Please design the aft end piece of a rolling frame inside a glider. It ties two guide rods together and holds the pin on which the frame's aft end turns.

Datum: the rods' aft end faces, and the roll axis midway between the rods. The rods are 12 mm in diameter, 52 mm apart, with M5 threads in their ends. The pin lies on the roll axis. It has an M8 stud 14 mm long and a 14 mm collar that must seat 8 mm behind the datum. Its bearing is centred 14 mm behind that seat. A circuit board stands 10.6 mm behind the datum.

The battery carriage stops against this piece 8 mm ahead of the datum, with up to 480 N. A hard set-down on deck puts 350 N sideways on the pin. Dry air inside the hull. Quantity: 30 a year.

Collar seat and carriage stop lie 16 mm apart, and that is the block's thickness. It leaves 2.6 mm to the board. In outline it is a 72 × 20 mm bar with round ends, which gives each rod 4 mm of metal round its seat.

The rods enter 12 mm seats, 8 mm deep, so side load passes from rod to block directly. M5 countersunk screws from behind pull the rods home and hold them square against the pin's offset load. Their heads stay clear of the board.

The pin's M8 thread goes right through. The sideways 350 N bends the block between the rods: 175 N × 26 mm = 4.6 N·m, on about 1000 mm³ at the threaded hole, or 5 MPa. As the load lies 22 mm behind the block's middle, it also twists each half with 350 × 22 / 2 = 3.9 N·m, which is as harmless. Stiffness and thread length set the size, not strength.

It is milled from 6061-T6 on both sides, as rod seats and countersinks face opposite ways.

The part in build123d (millimetres):

```python
"""Stinger block.

X runs forward along the roll axis; the rods' aft end faces, the brief's datum, lie at X = 44.
"""

from collections import namedtuple
from build123d import *

FORE = (1, 0, 0)
AFT = (-1, 0, 0)
PITCH = {2: 0.4, 2.5: 0.45, 3: 0.5, 4: 0.7, 5: 0.8, 6: 1, 8: 1.25, 10: 1.5, 12: 1.75}
CLEARANCE = {2: 2.4, 2.5: 2.9, 3: 3.4, 4: 4.5, 5: 5.5, 6: 6.6}
SINK = 2.24  # ISO 10642 head across, in diameters
Drilling = namedtuple("Drilling", "at along d depth kind sink thread pitch", defaults=("drill", 0, 0, 0))


def clearance(at, along, size, depth, sunk=False):
    return Drilling(Vector(at), Vector(along), CLEARANCE[size], depth, sink=sunk * SINK * size)


def tapped(at, along, size, depth, through=False, pitch=None):
    pitch = pitch or PITCH[size]
    return Drilling(Vector(at), Vector(along), size, depth + (0 if through else 3 * pitch), "tap", thread=depth, pitch=pitch)


def bored(at, along, d, depth, kind="drill", sink=0):
    return Drilling(Vector(at), Vector(along), d, depth, kind, sink)


def facing(at, way):
    """The place at a point whose Z points the given way."""
    return Plane(Vector(at), z_dir=Vector(way)).location


def drill(holes, lead=1.5):
    """Cuts the holes out of the part being built; each starts a little above its mouth, which may be curved."""
    cutters = []
    for h in holes:
        r, core = h.d / 2, (h.d - h.pitch) / 2
        mouth = [(h.sink / 2 + lead / 2, -lead / 2), (r, h.sink / 2 - r)] if h.sink else [(r, -lead * (h.kind != "flat"))]
        floor = [(r, h.thread), (core, h.thread), (core, h.depth)] if 0 < h.thread < h.depth else [(r, h.depth)]
        rim = Wire.make_polygon([(a, 0, b) for a, b in [(0, mouth[0][1]), *mouth, *floor, (0, h.depth)]])
        cutters.append(Solid.revolve(Face(rim), 360, Axis.Z).moved(facing(h.at, h.along)))
    for cutter in cutters:
        add(cutter, mode=Mode.SUBTRACT)


def across(x):
    """The sketch plane across the hull at x: its axes are Y and Z."""
    return Plane.YZ.offset(x)


BLOCK_X = (36, 52)
BLOCK_W = 20
ROD_D = 12
ROD_Y = 26
ROD_SEAT = 8


def rod_seats(x, way, thick):
    """Blind seats for the guide rods in the face at x, and their screws from the far face."""
    far = Vector(x, 0, 0) + Vector(way) * thick
    return ([bored((x, side * ROD_Y, 0), way, ROD_D, ROD_SEAT, "bore", ROD_D + 1) for side in (1, -1)],
            [clearance(far + Vector(0, side * ROD_Y, 0), -Vector(way), 5, thick - ROD_SEAT, sunk=True) for side in (1, -1)])


BLOCK_SEATS, BLOCK_SCREW_HOLES = rod_seats(BLOCK_X[1], AFT, BLOCK_X[1] - BLOCK_X[0])
BLOCK_HOLES = [*BLOCK_SEATS, *BLOCK_SCREW_HOLES, tapped((BLOCK_X[0], 0, 0), FORE, 8, BLOCK_X[1] - BLOCK_X[0], through=True)]

with BuildPart() as part:
    with BuildSketch(across(BLOCK_X[0])):
        SlotCenterToCenter(2 * ROD_Y, BLOCK_W)
    extrude(amount=BLOCK_X[1] - BLOCK_X[0])
    drill(BLOCK_HOLES)

result = part.part
```
